A clamp's motor pack is wider than the head it drives, so one piece has to join them. It also keeps the drive's bearings in their seat. Datum: arm shaft axis for y, middle plane for z.

- Head face: 50 high, ends at y = 85. M6 threads at (-15.5, ±18.5) and (79, ±19); over the second pair the pack has notches 11 wide and 6.5 deep.
- Pack face: y -22 to 99, 50 high. Clear holes for M6 at (-15.5, ±18.5), M6 threads at (92, ±14), and an M4 thread at (91, 0) for a bracket screw from the head's side.
- 4 mm dowels pass from head to pack at (66, 19) and (2, -19), and align the two.
- Bearing at (34, 0): outer ring 42 mm, its face free of the inner ring from 38 mm outward. A 34 mm hub turns through.
- Bearing thrust: 1.7 kN, toward the head or pulling the pack off it.
- 2,000 a year.

The far pack threads lie at y = 92, beyond the head's edge at 85, so the plate is screwed to the head at 79 and to the pack 13 mm further out. If a quarter of the thrust pulls at each of the two, 425 N × 13 mm bends about 20 mm of width. At 4 mm thick that is some 104 MPa, well inside S235. Aluminium would need more thickness for the same stiffness.

A flat outline with plain holes is a laser job with no further cutting, and the plate is then blackened. The dowel holes are therefore 4.3 mm: the dowels locate head against pack directly, and the plate need not be accurate.

The 38 mm centre hole clears the hub by 2 mm and leaves a 2 mm lip over the outer ring. The plate measures 123 × 50 mm and ends 2 mm beyond the pack at its far edge.

The model, in CadQuery:

```python
"""Adapter plate. Lies between head and motor pack and holds the drive's bearings in.

The model's x and y are the brief's y and z. Its own z is the thickness, from the pack's face at 0 to the head's.
"""

import cadquery as cq

CLEARANCE = {2.5: 2.7, 3: 3.4, 4: 4.5, 5: 5.5, 6: 6.6, 8: 9}
ROD_Y = 34  # axis of the bearings from the arm shaft
BEARING_LIP_D = 38
ADAPTER_T = 4
PACK_H = 25
ADAPTER_HALF = [(101, PACK_H, 4), (-22, PACK_H, 3)]
NEAR_BOLT, FAR_BOLT, PACK_BOLT = (-15.5, 18.5), (79, 19), (92, 14)  # M6: y, z above and below the middle plane
PACK_DOWELS = {1: (66, 19), -1: (2, -19)}
PACK_DOWEL_D = 4
BRACKET_SCREW_Y = 91


def symmetric(half):
    return [(x, y) for x, y, r in half] + [(x, -y) for x, y, r in reversed(half)]


def pair(y, z):
    return [(y, z), (y, -z)]


ADAPTER_HOLES = [*[(at, CLEARANCE[6]) for bolt in (NEAR_BOLT, FAR_BOLT, PACK_BOLT) for at in pair(*bolt)],
                 *[(at, PACK_DOWEL_D + 0.3) for at in PACK_DOWELS.values()], ((BRACKET_SCREW_Y, 0), CLEARANCE[4]), ((ROD_Y, 0), BEARING_LIP_D)]

plate = (
    cq.Workplane("XY")
    .polyline(symmetric(ADAPTER_HALF)).close()
    .extrude(ADAPTER_T)
    .edges("|Z and >X").fillet(ADAPTER_HALF[0][2])
    .edges("|Z and <X").fillet(ADAPTER_HALF[1][2])
)
for at, d in ADAPTER_HOLES:
    plate = plate.faces(">Z").workplane(origin=(0, 0, ADAPTER_T)).pushPoints([at]).hole(d)

result = plate
```
